Where a servo's lead leaves its case, the hole must be watertight and the wires must not kink. Sizes in mm, from the outside of the wall, outward positive.

- Lead: flat ribbon of three round cores, each 1.15, side by side.
- Case opening: 5.2 wide and 2.8 high through a 1.2 wall. It is split between two case parts that close on it, so the part can be laid in sideways.
- A case gasket ends on each side of the opening and must find something soft to press on.
- Inside there is room for 1.6 of depth and 6.6 of width, with a floor 1.9 below the opening's middle. Outside it may stand out 4.
- The lead is bent in every direction and sometimes carries the servo's 26 g.
- Rain and grease; 50,000 a year.

The split opening allows a part with a flange on both sides, which resists being pulled out or pushed in. Both flanges are 6.4 x 3.8; the outer is 1.1 thick and the inner 0.8.

The neck between them is 1.2 long and 0.35 larger than the opening each way, 5.55 x 3.15. Closing the case squeezes it onto the wall and the cores, and its sides press against the gasket's ends.

The way through follows the ribbon with three 1.15 lobes. A plain slot would leave leaks between the cores.

Outside, a nose 2.3 long tapers from 5.4 x 3.0 to 4.6 x 2.1, so it grows softer toward its tip and spreads the bend. In all it stands out 3.4.

NBR is soft enough for this and resists the grease. It is pressed in a two-part mould round a slide that forms the lead's way. The grip on the cores comes from the squeezed neck alone and should be pull-tested.

The part in build123d (millimetres):

```python
"""Strain relief. Z runs out of the case; z = 0 is the outside of the wall."""

from build123d import *

MID_WALL = 1.2
CORE_D = 1.15
NECK_W, NECK_H, NECK_SQUEEZE = 5.2, 2.8, 0.35  # the case's notch, and by how much the rubber is larger
FLANGE_W, FLANGE_H, FLANGE_T = 6.4, 3.8, 1.1
NOSE_L, NOSE_FOOT, NOSE_TIP = 2.3, (5.4, 3.0), (4.6, 2.1)
INNER_FLANGE_T = 0.8
DOWN = (Align.CENTER, Align.CENTER, Align.MAX)


def level(z):
    return Plane.XY.offset(z)


def lead_way():
    """The hole through the strain relief, about Z: a lobe for each core, which the squeezed neck closes on."""
    with BuildSketch() as way:
        Rectangle(CORE_D / 2, 2 * CORE_D)
        with GridLocations(0, CORE_D, 1, 3):
            Circle(CORE_D / 2)
    return way.sketch


with BuildPart() as relief:
    with BuildSketch():
        RectangleRounded(FLANGE_H, FLANGE_W, 0.6)
    extrude(amount=FLANGE_T)
    fillet(relief.edges().group_by(Axis.Z)[-1], 0.35)
    for z, (width, height) in ((FLANGE_T, NOSE_FOOT), (FLANGE_T + NOSE_L, NOSE_TIP)):
        with BuildSketch(level(z)):
            RectangleRounded(height, width, 0.35)
    loft(ruled=True)
    Box(NECK_H + NECK_SQUEEZE, NECK_W + NECK_SQUEEZE, MID_WALL, align=DOWN)
    with BuildSketch(level(-MID_WALL)):
        RectangleRounded(FLANGE_H, FLANGE_W, 0.6)
    extrude(amount=-INNER_FLANGE_T)
    extrude(lead_way(), amount=FLANGE_T + NOSE_L, both=True, mode=Mode.SUBTRACT)

result = relief.part
```
